Rain gets into a valve's gearbox through the top of its output hub unless something closes it. The hub is 32 mm across and stands 0.65 mm proud of the cover round it. In its end is a 16 mm bore with the corners of a broached square reaching to 20 mm across, and two tapped M3 holes 11.2 mm either side of the centre. A flat steel pointer is screwed down over it and will sit 0.8 mm above the hub's end. The hub, the pointer and this part turn together through 90°, and the cover stands still. Some grease may reach the underside. The part should also keep drips off the running gap round the hub. We'll use 3,000 a year, outdoors.

Grease underneath points to NBR, and a flat shape to sheet cut on a steel-rule die.

It is a plain disc with no centre hole, so it shuts the bore and the square's corners. At 1 mm thick it is squeezed to 0.8 mm under the pointer, or 20%. The diameter is 38 mm, which overhangs the hub by 3 mm all round and sheds water beyond the running gap. Two 3.4 mm holes, 11.2 mm either side of the centre, clear the M3 screws. The disc is the same either way up, so it can't be fitted wrongly.

The model, in FreeCAD:

```python
"""Pointer gasket. It shuts the output hub's bore, and sheds rain beyond the running gap round the hub."""

import FreeCAD as App
import Part
from FreeCAD import Vector

POINTER_D = 38
POINTER_HOLE = 3.4
POINTER_SCREWS = (-11.2, 11.2)
POINTER_GASKET_T = 1

gasket = Part.makeCylinder(POINTER_D / 2, POINTER_GASKET_T)
for x in POINTER_SCREWS:
    gasket = gasket.cut(Part.makeCylinder(POINTER_HOLE / 2, POINTER_GASKET_T + 2, Vector(x, 0, -1)))

result = gasket
Part.show(result)
```
